Under the cover of an oil-filled transformer, the neutral terminal's copper stem needs a part that insulates it from the cover, takes its upward pull and stops it turning while the nuts on top are tightened. Heights count from the cover's upper face.

- The cover is 6 mm thick, with a 28 mm hole.
- A pressboard ring, 50 mm outside and 2 mm thick, lies under the cover. The part presses up against it, at -8 mm.
- The outer insulator's spigot, 26 mm across, comes down through the hole to -14 mm. The two insulators must not touch end to end.
- The stem is 12 mm thick. Its hexagonal collar, 19 mm across flats, has its upper face at -22 mm.
- A connecting link lies under the collar at -34 mm, and the part must stay clear of it.

The oil reaches 100 °C. We make 600 a year.

Porcelain keeps its shape and insulation in hot oil, and it does not creep under the stem's steady pull. Because of the hexagon this part cannot simply be turned. Both its hollows open along the axis, so it is pressed between two punches, then fired.

It is a disc 50 mm across, like the pressboard ring, and 20 mm high. It ends at -28 mm, 6 mm above the link.

The upper recess is 28 mm wide and 8 mm deep. The spigot enters it by 6 mm with 1 mm of play all round, so the insulators overlap, and 2 mm stay free beneath it.

The lower recess is a hexagon 20 mm across flats and 6 mm deep. The collar measures 21.9 mm over its corners, so it cannot turn. Between the recesses a 6 mm web with a 14 mm bore takes the pull.

A 4 mm radius protects the lower edge from chipping.

The model, in OpenSCAD:

```openscad
// Neutral inner insulator. Here z = 0 is its own upper face,
// 8 mm below the cover's upper face.

$fn = 96;

// bushing 1/250
m = 12;
hole = 28;
foot_d = 50;
collar = 19;

INNER_H = 20;
INNER_RECESS = 8;
COLLAR_IN = 6;
STEM_PLAY = 2;
INNER_R = 4;
COLLAR_PLAY = 1;
eps = 0.01;

// Round body below z = 0, with its lower rim rounded
module body() {
    rotate_extrude()
        polygon(concat(
            [[0, 0], [0, -INNER_H]],
            [for (i = [0 : 24])
                let (a = -90 + 90 * i / 24)
                [foot_d / 2 - INNER_R + INNER_R * cos(a),
                 -INNER_H + INNER_R + INNER_R * sin(a)]],
            [[foot_d / 2, 0]]
        ));
}

// Hexagonal prism, sized across its flats
module hexagon(flats, h) {
    cylinder(d = flats / cos(30), h = h, $fn = 6);
}

difference() {
    body();

    // Stem hole
    translate([0, 0, -INNER_H - eps])
        cylinder(d = m + STEM_PLAY, h = INNER_H + 2 * eps);

    // Recess in the top
    translate([0, 0, -INNER_RECESS])
        cylinder(d = hole, h = INNER_RECESS + eps);

    // Hexagonal seat for the collar
    translate([0, 0, -INNER_H - eps])
        hexagon(collar + COLLAR_PLAY, COLLAR_IN + eps);
}
```
